This part joins the two arms of a humanoid robot and carries them on a foot. Datum: its middle, x along it, z up.

- At each end sits a joint module with its output face at x = ±131. Its 74 mm gear case spans x = 92.5 to 127; its 58 mm motor runs inward to x = 41.5.
- Behind each gear a 74 mm ring, x = 80.5 to 92.5, has sixteen radial M3 threads at x = 89.5, the first 11.25° from the top.
- The foot is an 80 mm cradle, 66 long, with M5 threads at x ±22, y ±13 and 5 mm dowels at x ±22, y 0. A 28 mm socket rises through it to z = −21.
- Plugs behind both motors are joined by hand after assembly.
- An M10×1 vent above and a plug of the same thread below at x = ±114.
- At the foot's edge: bending 51 N·m held and about 145 at peak; torque 107 N·m at peak.
- Dry rooms; 100 a year.

Both modules need round, coaxial seats, so the beam is a 7075-T6 tube, 80 mm outside and 70 inside. Each end is bored to 74 mm down to x = 80.5, which leaves a 3 mm wall round gear and ring. At 254 mm long it ends flush with the gear cases. Thirty-two countersunk holes take the rings' screws.

The plugs call for an opening. A saddle is milled from above, about 113 mm wide at the rim and narrowing to a floor 14 mm below the axis, so the backs of both motors stand in reach. What remains at the foot's edge is a trough 5 mm thick. Peak bending gives 145,000 × 18 / 36,000 = 73 MPa at its rim. Peak torque is harder on an open section. At the dowels, the dowel's hole and the two screws' spot-faced holes take 22 mm of the trough's 90, which leaves 68 × 5³ / 3 = 2,800 mm⁴ and gives 107,000 × 5 / 2,800 = 191 MPa of shear. 6061-T6 yields at about 160 in shear, so a beam of it would be a fifth over yield there. Hence the 7075-T6, which yields at about 280, nearly 1.5 times the stress. The beam is still to be tested at peak torque.

The second dowel's hole is a slot 1 mm longer than wide, so an error in pitch does not jam the foot. The beam is deburred and black anodised.

CAD program (FreeCAD, mm):

```python
"""Beam."""

import math
import FreeCAD as App
import Part
from FreeCAD import Vector

J1_FACE = 131  # output face, from the middle of the beam
CLEAR = {2: 2.4, 2.5: 2.9, 3: 3.4, 4: 4.5, 5: 5.5}  # ISO 273 medium
HEAD = {2: 3.8, 2.5: 4.5, 3: 5.5, 4: 7, 5: 8.5}  # ISO 4762
SUNK_HEAD = {3: 6.72, 4: 8.96}  # the heads' cones: ISO 10642 M3 and M4
LEAD = 0.5  # lead-in of milled seats
DOWEL_PLAY = 0.02  # a dowel is pressed into one piece (m6 in H7) and slides into the other

GEAR_D, GEAR_LEN = 74, 35
FLANGE = 3.5
BEAM_D, BEAM_BORE, BEAM_END = 80, 70, 127
SADDLE_TOP, SADDLE_FLOOR, SADDLE_Z, SADDLE_R, SADDLE_LIP_R = 53, 37, -14, 24, 9
RING_LEN, RING_SCREWS, RING_SCREW_X = 12, 16, 89.5
RING_X = J1_FACE - GEAR_LEN - FLANGE
VENT_X = 114
VENT_M = 10
FOOT_SCREWS, FOOT_SPOT_Z = (44, 26), -34
FOOT_DOWEL = 5
FOOT_DOWELS = [(-22, 0), (22, 0)]
FOOT_SLOT = 1  # the second dowel's hole in the beam is so much longer than wide
INLET_D = 28


def corners_of(length, width):
    return [(x * length / 2, y * width / 2) for x, y in ((1, 1), (-1, 1), (-1, -1), (1, -1))]


def prism(points, direction):
    """Extrudes a closed polygon."""
    return Part.Face(Part.makePolygon(points + points[:1])).extrude(direction)


def bore(d, z0, z1, x=0, y=0):
    return Part.makeCylinder(d / 2, z0 - z1, Vector(x, y, z1))


def countersunk(point, outward, depth, m=3):
    """Hole for ISO 10642 M3 or M4."""
    start = point + outward * 0.5
    r, head_r = CLEAR[m] / 2, SUNK_HEAD[m] / 2 + 0.5
    hole = Part.makeCylinder(r, depth + 0.5, start, -outward)
    return hole.fuse(Part.makeCone(head_r, r, head_r - r, start, -outward))


def beam_tube():
    step = RING_X - RING_LEN
    r, seat_r, bore_r = BEAM_D / 2, GEAR_D / 2, BEAM_BORE / 2
    half = [
        (step - LEAD, bore_r),
        (step, bore_r + LEAD),
        (step, seat_r),
        (BEAM_END - LEAD, seat_r),
        (BEAM_END, seat_r + LEAD),
        (BEAM_END, r - LEAD),
        (BEAM_END - LEAD, r),
    ]
    section = [Vector(x, 0, z) for x, z in half + [(-x, z) for x, z in half[::-1]]]
    face = Part.Face(Part.makePolygon(section + section[:1]))
    return face.revolve(Vector(0, 0, 0), Vector(1, 0, 0), 360)


def saddle():
    top = BEAM_D / 2 + 0.5
    flank = [(SADDLE_TOP + 14, top + 5), (SADDLE_TOP + 14, top), (SADDLE_TOP, top), (SADDLE_FLOOR, SADDLE_Z)]
    outline = flank + [(-x, z) for x, z in flank[::-1]]
    block = prism([Vector(x, -top, z) for x, z in outline], Vector(0, 2 * top, 0))
    for radius, x, z in ((SADDLE_LIP_R, SADDLE_TOP, top), (SADDLE_R, SADDLE_FLOOR, SADDLE_Z)):
        middles = [Vector(x, 0, z), Vector(-x, 0, z)]
        edges = [e for e in block.Edges if any((e.CenterOfMass - p).Length < 1e-3 for p in middles)]
        block = block.makeFillet(radius, edges)
    return block


def dowel_slot(z0, z1):
    x, y = FOOT_DOWELS[1]
    r, h = (FOOT_DOWEL + DOWEL_PLAY) / 2, FOOT_SLOT / 2
    a, b = Vector(x - h, y - r, z1), Vector(x + h, y - r, z1)
    c, d = Vector(x + h, y + r, z1), Vector(x - h, y + r, z1)
    outline = Part.Wire([
        Part.LineSegment(a, b).toShape(),
        Part.Arc(b, Vector(x + h + r, y, z1), c).toShape(),
        Part.LineSegment(c, d).toShape(),
        Part.Arc(d, Vector(x - h - r, y, z1), a).toShape(),
    ])
    return Part.Face(outline).extrude(Vector(0, 0, z0 - z1))


def make_beam():
    """It is of 7075-T6, since peak torque puts 191 MPa of shear in the trough at the dowels."""
    top = BEAM_D / 2 + 0.5
    part = beam_tube().cut(saddle())
    holes = []
    for x in (RING_SCREW_X, -RING_SCREW_X):
        for k in range(RING_SCREWS):
            a = math.radians((k + 0.5) * 360 / RING_SCREWS)
            outward = Vector(0, math.sin(a), math.cos(a))
            holes.append(countersunk(Vector(x, 0, 0) + outward * (BEAM_D / 2), outward, 4))
    holes += [bore(VENT_M, top, -top, x) for x in (VENT_X, -VENT_X)]
    holes.append(bore(INLET_D + 3, 0, -top))
    for x, y in corners_of(*FOOT_SCREWS):
        holes.append(bore(CLEAR[5], 0, -top, x, y).fuse(bore(HEAD[5] + 1.5, 0, FOOT_SPOT_Z, x, y)))
    holes.append(bore(FOOT_DOWEL + DOWEL_PLAY, 0, -top, *FOOT_DOWELS[0]))
    holes.append(dowel_slot(0, -top))
    return part.cut(holes).removeSplitter()


result = make_beam()
Part.show(result)
```
